- Pads the wrist end of a rigid shell strapped to the back of a hand, against bare skin.
- The shell's inner face there is an arch of about 34 mm radius.
- A screw insert opens into that face through a 7.3 mm hole, 27 mm along the arch from the liner's middle, on the thumb's side. The skin must not touch it.
- Load: about 40 N presses the shell onto the wrist when a finger pushes with 10 N.
- Worn for hours, dry, indoors.
- Needed: 10 a year.

Soft felt spreads the load and bends to the arch by hand, so the liner is laser-cut flat from 2 mm sheet and stuck in. No forming is needed.

It is a strip 65 mm long and 12 mm wide with full-round ends. Half its length, 32.5 mm, reaches past the insert's hole at 27 mm, and the rounded end still covers the hole's rim by about 1.5 mm. The width leaves over 1.5 mm on each side of the hole.

The area is about 750 mm², but the strip wraps 114° of the arch, and only about 640 mm² of it faces the push, so 40 N gives about 63 kPa. Soft felt squeezes by about a fifth at 45 kPa, so a little over a quarter is expected here, and most of the 2 mm stays between shell and skin. The round ends leave no corner to peel.

CAD program (CadQuery, mm):

```python
"""Wrist liner."""

import math
import cadquery as cq

LINER_W, LINER_T = 12, 2
WRIST_LINER_R = 32.7
WRIST_LINER_L = 65

radius = WRIST_LINER_R
inner = radius - LINER_T / 2


def wrapped_end(side):
    """Plan points of one round end of the slot, wrapped onto the inner radius."""
    r = LINER_W / 2
    points = []
    for k in range(13):
        a = math.pi * k / 12
        y = WRIST_LINER_L / 2 - r + r * math.sin(a)
        points.append((side * r * math.cos(a), side * inner * math.sin(y / radius)))
    return points


top_end = wrapped_end(1)
bottom_end = wrapped_end(-1)

plan = (
    cq.Workplane("XY", origin=(0, 0, -radius))
    .moveTo(*top_end[0])
    .spline(top_end[1:], includeCurrent=True)
    .lineTo(*bottom_end[0])
    .spline(bottom_end[1:], includeCurrent=True)
    .close()
    .extrude(2 * radius)
)
arch = (
    cq.Workplane("YZ", origin=(-2 * LINER_W, 0, -radius))
    .circle(inner)
    .extrude(4 * LINER_W)
    .intersect(plan)
    .faces("%CYLINDER")
)
liner = arch.val().thicken(LINER_T)

result = cq.Workplane(obj=liner)
```
